Design the bracket from which one side of a floor scrubber's brush deck is towed. It hangs under a level 8 mm steel plate and carries two parallel links, one above the other, which trail rearward beside its inner face on shoulder screws with M8 threads. From the plate's underside the pivots lie 23 mm and 87 mm down, on one vertical line, and the plate's rear edge is 35 mm behind that line. If the deck snags on the floor at full thrust, the lower link pulls rearward with 2.6 kN and the upper one pushes forward with 2.0 kN. Spray reaches it. We need 120 a year.

All the load lies in one vertical plane, so a flat plate on edge is enough: 8 mm S235, laser-cut and welded by its top edge. It is thick enough to be tapped M8, so the shoulder screws need no nuts. Spray would rust bare S235, so it is painted after welding, together with the plate that carries it, with its threads masked.

The links bend the plate about its root. At the upper pivot the moment is 2.6 kN × 64 mm = 166 Nm. The root can't grow far rearward, because the carrying plate ends there, so it grows forward, to 60 mm ahead of the pivots and 18 mm behind them. The section at the upper pivot is then about 69 mm deep and, less its hole, sees about 31 MPa, which leaves room for a snag that lands on one side only. Below, the plate tapers to 36 mm, which keeps at least 18 mm from the lower hole's centre to every edge, and its corners are rounded by 12 mm.

CAD program (OpenSCAD, mm):

```openscad
// Deck hanger, drawn flat: x runs rearward from the pivots' line, y is the height over the floor, and the carrying plate's underside is at y = 327.

$fn = 96;

PLATE = 8;  // the hanger's thickness
RAIL_LOW = 335;
NOSE_PLATE_T = 8;
UNDER_NOSE = RAIL_LOW - NOSE_PLATE_T;
DECK_PIVOTS = [200, 264];
DECK_LIFT = 80;

low = DECK_PIVOTS[0] + DECK_LIFT / 2;

top_left = -60;
side = 18;      // from the pivots' line to the lower corners
corner_r = 12;
hole_d = 8;
eps = 0.01;

// half the angle between the bottom edge and the sloping edge
half = (180 - atan2(UNDER_NOSE - (low - side), -side - top_left)) / 2;

module outline() {
    hull() {
        polygon([[top_left, UNDER_NOSE], [0, low], [side, UNDER_NOSE]]);
        for (x = [-side + corner_r / tan(half), side - corner_r])
            translate([x, low - side + corner_r])
                circle(r = corner_r);
    }
}

difference() {
    linear_extrude(PLATE)
        outline();
    for (z = DECK_PIVOTS)
        translate([0, z + DECK_LIFT / 2, -eps])
            cylinder(d = hole_d, h = PLATE + 2 * eps);
}
```
